This is the lower leg of a small hopping robot, between a knee and a foot that is set by hand. The knee end goes into a 10.05 mm clamping socket, 14 mm deep, whose floor is 18.5 mm from the knee's axis; an M3 ankle bolt crosses 96 mm from that axis, in a clevis 10.08 mm wide whose floor lies 4.8 mm beyond the bolt and is turned by 41° to the leg. It must stand 3 N m of bending at the knee and a 20 N landing on a dry table, and be light, as the hip swings it up to four times a second; two are needed a year.

Light and stiff in bending, with a 10 mm socket at one end, points to a tube. Aluminium 6061-T6, 10 × 1 mm, weighs about 6 g over 82 mm, where a solid bar would weigh 17 g. At 3 N m it sees 3000/58 = 52 MPa.

It is sawn to length and its lower end milled. The knee end reaches the socket's floor, so the leg's length sets itself. A 3.2 mm cross hole takes the ankle bolt. Tightening the bolt to hold the foot could flatten the bare 1 mm wall, so a cross-drilled 7.8 mm aluminium plug is bonded into the bore there.

The foot has to tilt on that bolt while the clevis's floor is only 4.8 mm away, and a square end would jam. The end is therefore rounded at 5.1 mm radius about a point 0.5 mm above the bolt. At 41° it still clears the floor by 0.08 mm with the bolt central in its hole. The bolt's play of 0.1 mm each way can close that gap, so the foot is drawn away from the leg while the bolt is tightened.

Above the ankle bolt's hole the wall is left whole. No cable runs in this leg, so a cable slot in its side would serve nothing and cost a milling cut.

The model, in CadQuery:

```python
"""Shank tube. The origin is on the ankle bolt's axis, with z up toward the knee; the lower end is rounded about a point 0.5 above the origin."""

import cadquery as cq

SHANK = 96                  # knee to ankle bolt
TUBE_D, TUBE_WALL = 10, 1
SOCKET_DEPTH = 14
KNEE_BLOCK_L = 32.5
SHANK_TUBE_L = SHANK - KNEE_BLOCK_L + SOCKET_DEPTH          # to the ankle bolt
NOSE_R, NOSE_ARC, ANKLE_HOLE = 4.5, 5.1, 3.2


def tube(outside, bore, length):
    return cq.Workplane("XY").circle(outside / 2).circle(bore / 2).extrude(length)


nose = (
    cq.Workplane("XZ")
    .center(0, -TUBE_D / 2)
    .rect(2 * TUBE_D, TUBE_D)
    .extrude(TUBE_D, both=True)
    .cut(
        cq.Workplane("XZ")
        .center(0, TUBE_D / 2 - NOSE_R)
        .circle(NOSE_ARC)
        .extrude(2 * TUBE_D, both=True)
    )
)

ankle_bore = cq.Workplane("XZ").circle(ANKLE_HOLE / 2).extrude(TUBE_D, both=True)

piece = (
    tube(TUBE_D, TUBE_D - 2 * TUBE_WALL, SHANK_TUBE_L + NOSE_R)
    .translate((0, 0, -NOSE_R))
    .cut(nose)
    .cut(ankle_bore)
)

result = piece
```
